- Keeps neighbouring live grids apart in the clamped columns of a braking resistor.
- It goes over a sleeve 15 mm in diameter. In two columns it instead takes a ceramic peg 15.5 mm across and 13 mm long.
- It bears on 1 mm sheet with a 16 mm hole; the sheet reaches 16 mm from the hole's centre.
- Height between its faces: 18 mm, the same as the spacers in the neighbouring columns.
- Steady clamping force 1.9 kN, at up to about 400 °C.
- Neighbouring grids differ by 33 V. At the column ends it parts 660 V from a steel washer.
- Yearly need: 246,000.

At 400 °C plastics are out, and the part must insulate without creeping under a steady clamp. Steatite does both, provided it is only compressed.

- The 16 mm bore clears the sleeve by 0.5 mm on the radius and the peg by 0.25 mm.
- The outside is 29 mm, so the ring stays within the sheet's 16 mm margin.
- Inside the chamfers each end face has 346 mm², so 1.9 kN gives 5.5 MPa against the sheet.
- A plain tube has no undercut, so it can be dry pressed along its axis and fired, which suits a quarter of a million a year.
- All four edges have 0.8 mm chamfers, because sharp ceramic edges chip in the press and in the stack.
- Height matters most: each column is clamped by its own nuts and springs, so a short ring would pull down that corner of every grid above it and bend the sheet. Rings are fired together with the spacers that share their rows.

The part in OpenSCAD (millimetres):

```openscad
// Spacer ring.

$fn = 96;

RING_D = 29;
RING_H = 18;
RING_CHAMFER = 0.8;
RING_BORE = 16;

module ring() {
    rotate_extrude()
        polygon([
            [RING_BORE / 2, RING_CHAMFER],
            [RING_BORE / 2 + RING_CHAMFER, 0],
            [RING_D / 2 - RING_CHAMFER, 0],
            [RING_D / 2, RING_CHAMFER],
            [RING_D / 2, RING_H - RING_CHAMFER],
            [RING_D / 2 - RING_CHAMFER, RING_H],
            [RING_BORE / 2 + RING_CHAMFER, RING_H],
            [RING_BORE / 2, RING_H - RING_CHAMFER]
        ]);
}

ring();
```
